We need the lid that keeps rain (IP44) out of a robotic mower's electronics room. Datum: drive axle x 0 (nose negative), centre line y 0, ground z 0.

- Room wall: top 2.4 mm thick at z 126, its middle 1.75 mm inside an outline with corners (-288, ±45) R14, (-210, ±104) R30, (42, ±104) R12, (75, ±50) R14. A 5 mm sponge cord seals on it.
- Tub towers with 4.5 mm holes, tops at z 114: (-298, 0), (-279, ±65), (-196, ±114), (-120, ±114), (-54, ±114), (63, ±89).
- Height sleeve at (-130, 0): turns; its flange and stop tab sweep Ø118 up to z 126.5, then Ø88 up to z 163.5, Ø28.3 to z 165.7, then a Ø24 spigot to z 175.5 with a 24 × 3 O-ring.
- Cables reach z 154.
- Caster springs, Ø9, push up with 3 N at (-250, ±88), seats at z 129.4.
- Holes: Ø16 at (-4, 44) for a grommet, Ø12 at (-225, 18) for a vent.
- A sensor board hangs from screws at (-23, ±11.5), top face z 162. Through the lid it reads a magnet on the stop button's lever, which dips to z 167.9 at (-33, 0) when the button is pressed.
- Wheel arches outboard throw water inward.

20,000 a year.

The cord decides the rim. A groove 4.6 mm wide grips it and straddles the wall, and its roof at z 129.4 leaves 3.4 mm, a squeeze of 32%. Ears reach down to the eleven towers, so thread-forming screws come up from below, outside the seal. The tail edge has 178 mm between screws and is where I'd look first in a leak test.

I mould it in PP-GF30, stiff enough at 3 mm to hold the cord down. A dome rises to z 167 over cables and sleeve; its 5° walls let it leave the mould and turn into the rim with a radius.

At the spigot a Ø28.8 gland leaves 2.4 mm for the 3 mm O-ring, a 20% squeeze. A plain Ø24.3 bearing above keeps the ring centred. Crossed ribs locate the caster springs, bosses under the dome carry the sensor board, and two upright walls at y ±101 turn back the wheels' spray.

CAD program (CadQuery, mm):

```python
"""Lid."""

import math
import cadquery as cq

CUTTER_X = -130  # knob, height unit and blade disc
CASTER = (-250, 88)  # swivel axis
DRAFT = 0.6
WALL = 3.0
THIN = 2.5
WALL_R, THIN_R, SEAT_R = WALL / 2, THIN / 2, 0.75  # inside corners: between walls, between thin walls, and where another piece sits close
BIG_PILOT = 3.2
BIG_BOSS = 9
SMALL_PILOT = 2.4
SMALL_BOSS = 6.6
SMALL_DEPTH = 8.6
SKIRT_Z, TAIL_Z = 32, 88  # lower edge of the body before and behind the wheels
ARCH = [(-109, SKIRT_Z), (-106, 85), (-102, 122), (-97, 142), (-89, 157), (-77, 170), (-60, 180), (-35, 184), (-12, 179), (12, 158), (30, 122), (38, TAIL_Z)]
STOP_MAGNET_X = -33
RIM_Z = 126
ROOM = [(-288, 45, 14), (-210, 104, 30), (42, 104, 12), (75, 50, 14)]  # the sealed room
ROOM_WALL = 3.5
LID_SCREWS = [(-298, 0), (-279, 65), (-196, 114), (-120, 114), (-54, 114), (63, 89)]
LID_JOINT_Z = 114
LID_T, CORD_D, CORD_SQUEEZE, GROOVE_W, LIP_Z = 3.0, 5, 1.6, 4.6, 123  # the groove grips the sponge cord
LID_Z = RIM_Z + CORD_D - CORD_SQUEEZE
DROP_SPRING = dict(outer=9)  # between the lid and each caster's stem
DOME = [(-182, 30, 25), (-140, 72, 30), (-95, 95, 30), (38, 95, 12), (64, 46, 14)]
DOME_Z, DOME_DRAFT, SPLASH_Y = 167, 5, 101
GROMMET_AT = (-4, 44)
GROMMET_HOLE = 16
VENT_AT, VENT_HOLE = (-225, 18), 12
BOARD_T = 1.6
HALL_HOLES = [(-11.5, -3), (11.5, -3)]
STOP_BOARD_Z = DOME_Z - LID_T - 2 - BOARD_T  # its switches see 9 mT at rest and 29 mT when the button is down; the magnet's south pole points down
SENSOR_Y = 7
SPIGOT_D = 24
GLAND_D = 28.8
GLAND_Z = 165.7
GLAND_H = 4


def both(points):
    """The places on one side, and their mirror images."""
    return [(x, side * y) for x, y in points for side in ((1, -1) if y else (1,))]


def outline(half, z, inset=0.0):
    """A closed outline of lines and arcs at height z, set in by inset."""
    corners = half + [(x, -y, r) for x, y, r in half[::-1]]
    arcs = []
    for k, (x, y, r) in enumerate(corners):
        here = cq.Vector(x, y, z)
        a = (here - cq.Vector(*corners[k - 1][:2], z)).normalized()
        b = (cq.Vector(*corners[(k + 1) % len(corners)][:2], z) - here).normalized()
        na, nb = cq.Vector(a.y, -a.x, 0), cq.Vector(b.y, -b.x, 0)
        mitre = (na + nb) * (1 / (1 + a.dot(b)))
        centre = here + mitre * r
        arcs.append(cq.Edge.makeThreePointArc(*(centre - way * (r - inset) for way in (na, mitre.normalized(), nb))))
    edges = []
    for a, b in zip(arcs, arcs[1:] + arcs[:1]):
        edges += [a, cq.Edge.makeLine(a.endPoint(), b.startPoint())]
    return cq.Wire.assembleEdges(edges)


def drafted(half, z0, z1, inset=0.0, draft=DRAFT):
    """A block on that outline, which narrows from z0 toward z1."""
    tip_inset = inset + abs(z1 - z0) * math.tan(math.radians(draft))
    return cq.Workplane(obj=cq.Solid.makeLoft([outline(half, z0, inset), outline(half, z1, tip_inset)], True))


def footed(block, z, r):
    """A wall, rib or boss with a radius round its root, where it stands on a floor at height z."""
    box = block.val().BoundingBox()
    floor = cq.Workplane("XY", origin=(box.center.x, box.center.y, z - 3)).box(
        box.xlen + 4 * r, box.ylen + 4 * r, 3, centered=(True, True, False)
    )
    joined = block.union(floor)
    ground = joined.faces("|Z").filter(lambda face: abs(face.Center().z - z) < 1e-4).val()
    root = [edge for wire in ground.innerWires() for edge in wire.Edges()]
    return joined.newObject(root).fillet(r).cut(floor)


def post(d, root, tip, at=(0, 0), draft=DRAFT):
    """A round post, or the hole that a core pin leaves: d across at its tip, and wider toward its root."""
    h = abs(tip - root)
    return cq.Workplane(obj=cq.Solid.makeCone(
        d / 2 + h * math.tan(math.radians(draft)), d / 2, h, cq.Vector(*at, root), cq.Vector(0, 0, 1 if tip > root else -1)
    ))


def pilot(d, mouth, floor, at=(0, 0)):
    """The cored hole for a thread-forming screw or a pressed pin: d across at its mouth."""
    return post(d - 2 * abs(floor - mouth) * math.tan(math.radians(DRAFT)), mouth, floor, at)


def rib(a, b, root, tip, t=2.0, draft=DRAFT):
    """A drafted rib between two places in plan, t thick at its root."""
    dx, dy = b[0] - a[0], b[1] - a[1]
    length = math.hypot(dx, dy)
    d = abs(tip - root) * math.tan(math.radians(draft))
    plane = cq.Plane(origin=((a[0] + b[0]) / 2, (a[1] + b[1]) / 2, root), xDir=(dx, dy, 0), normal=(0, 0, 1))
    return (
        cq.Workplane(plane)
        .rect(length, t)
        .workplane(offset=tip - root)
        .rect(length - 2 * d, t - 2 * d)
        .loft(ruled=True)
    )


def body_hem(lift=0.0):
    """All that lies under the body's lower edge and its wheel arches."""
    arch = [(x + lift * (x + 30) / math.hypot(x + 30, z - 100), z + lift) for x, z in ARCH]
    return (
        cq.Workplane("XZ")
        .spline(arch)
        .lineTo(200, TAIL_Z + lift)
        .lineTo(200, -50)
        .lineTo(-450, -50)
        .lineTo(-450, SKIRT_Z + lift)
        .close()
        .extrude(250, both=True)
    )


def cross(width, root, tip, at, t=1.8):
    """Two ribs that cross."""
    x, y = at
    return [rib((x - dx, y - dy), (x + dx, y + dy), root, tip, t=t) for dx, dy in ((width / 2, 0), (0, width / 2))]


def toward_room(x, y):
    """The nearest place in the straight walls of the sealed room."""
    here, places = cq.Vector(x, y, 0), []
    for edge in outline(ROOM, 0, ROOM_WALL / 2).Edges():
        if edge.geomType() == "LINE":
            a, b = edge.startPoint(), edge.endPoint()
            way = (b - a).normalized()
            places.append(a + way * min(max((here - a).dot(way), 0), (b - a).Length))
    place = min(places, key=lambda p: (p - here).Length)
    return place.x, place.y


def lid_dome(depth):
    """The dome over the height unit and the main board, depth under its skin. Its wall turns evenly into the top and into the rim."""
    dome = drafted(DOME, LID_Z + (1 if depth == 0 else -1), DOME_Z - depth, depth, DOME_DRAFT)
    dome = dome.edges(">Z").fillet(WALL_R + LID_T - depth)
    return footed(dome, LID_Z + LID_T - depth, WALL_R + depth)


def stop_board_seats():
    """The stop sensor hangs close under the lid, its switches under the lever's magnet and its socket below."""
    return [(STOP_MAGNET_X + SENSOR_Y - y, x, STOP_BOARD_Z + BOARD_T) for x, y in HALL_HOLES]


middle, top, r, gland = ROOM_WALL / 2, LID_Z + LID_T, SPIGOT_D / 2 + 0.15, GLAND_D / 2
screws, casters, boss_top = both(LID_SCREWS), both([CASTER]), GLAND_Z + GLAND_H + 3.3

lid = drafted(ROOM, top, LIP_Z, middle - GROOVE_W / 2 - 2.3, 1)

# ears for the screws and for the casters' springs, each with a gusset to the rim
for at in screws:
    lid = lid.union(rib(at, toward_room(*at), top, LID_Z, t=7, draft=1))
    lid = lid.union(rib(at, toward_room(*at), top, LIP_Z + 0.3, t=3))
    lid = lid.union(post(BIG_BOSS, top, LID_JOINT_Z, at))
for at in casters:
    lid = lid.union(rib(at, toward_room(*at), top, LID_Z, t=7, draft=1))
    lid = lid.union(post(DROP_SPRING["outer"] + 3, top, LID_Z, at))
    for part in cross(DROP_SPRING["outer"] - 1.6, LID_Z + 1, LID_Z - 6, at):
        lid = lid.union(part)

inside = drafted(ROOM, LIP_Z, LID_Z, middle + GROOVE_W / 2 + 2.2, 1).edges(">Z").fillet(THIN_R)
groove = (
    drafted(ROOM, LID_Z, LIP_Z, middle - GROOVE_W / 2, -DRAFT)
    .cut(drafted(ROOM, LID_Z, LIP_Z, middle + GROOVE_W / 2))
    .edges(">Z")
    .fillet(THIN_R)
)
lid = lid.cut(inside).cut(groove)
lid = lid.union(lid_dome(0)).cut(lid_dome(LID_T))
for at in screws:
    lid = lid.cut(pilot(BIG_PILOT, LID_JOINT_Z, LID_Z, at))
for y in (-36, 0, 36):
    lid = lid.union(rib((-278, y), (-192, y), LID_Z, LID_Z - 5, t=1.8))

# splash walls behind the wheel arches
for y in (-SPLASH_Y, SPLASH_Y):
    lid = lid.union(footed(rib((-104, y), (34, y), top, 200, t=WALL), top, WALL_R).intersect(body_hem(1)))

# gland with a lead-in for the sleeve's O-ring, and over it the bearing that keeps the ring centred
lid = lid.union(footed(post(GLAND_D + 5, DOME_Z - 1, boss_top, (CUTTER_X, 0), draft=2), DOME_Z, WALL_R))
lid = lid.cut(
    cq.Workplane("XZ", origin=(CUTTER_X, 0, 0))
    .polyline([
        (0, DOME_Z - LID_T),
        (gland + 0.9, DOME_Z - LID_T),
        (gland + 0.02, GLAND_Z + 0.2),
        (gland - 0.02, GLAND_Z + GLAND_H),
        (r + 0.4, GLAND_Z + GLAND_H),
        (r, GLAND_Z + GLAND_H + 0.4),
        (r, boss_top),
        (0, boss_top),
    ])
    .close()
    .revolve(360, (0, 0, 0), (0, 1, 0))
    .edges("%CIRCLE")
    .filter(lambda edge: abs(edge.radius() - (gland - 0.02)) < 1e-3)
    .fillet(SEAT_R)
)

for x, y, z in stop_board_seats():
    for end in (z, z + SMALL_DEPTH + 2):
        lid = lid.union(post(SMALL_BOSS, DOME_Z - 1, end, (x, y)))
    lid = lid.cut(pilot(SMALL_PILOT, z, z + SMALL_DEPTH, (x, y)))

lid = lid.cut(cq.Workplane("XY", origin=(*GROMMET_AT, DOME_Z - LID_T)).circle(GROMMET_HOLE / 2).extrude(LID_T))
lid = lid.cut(cq.Workplane("XY", origin=(*VENT_AT, LID_Z)).circle(VENT_HOLE / 2).extrude(LID_T))

result = lid
```
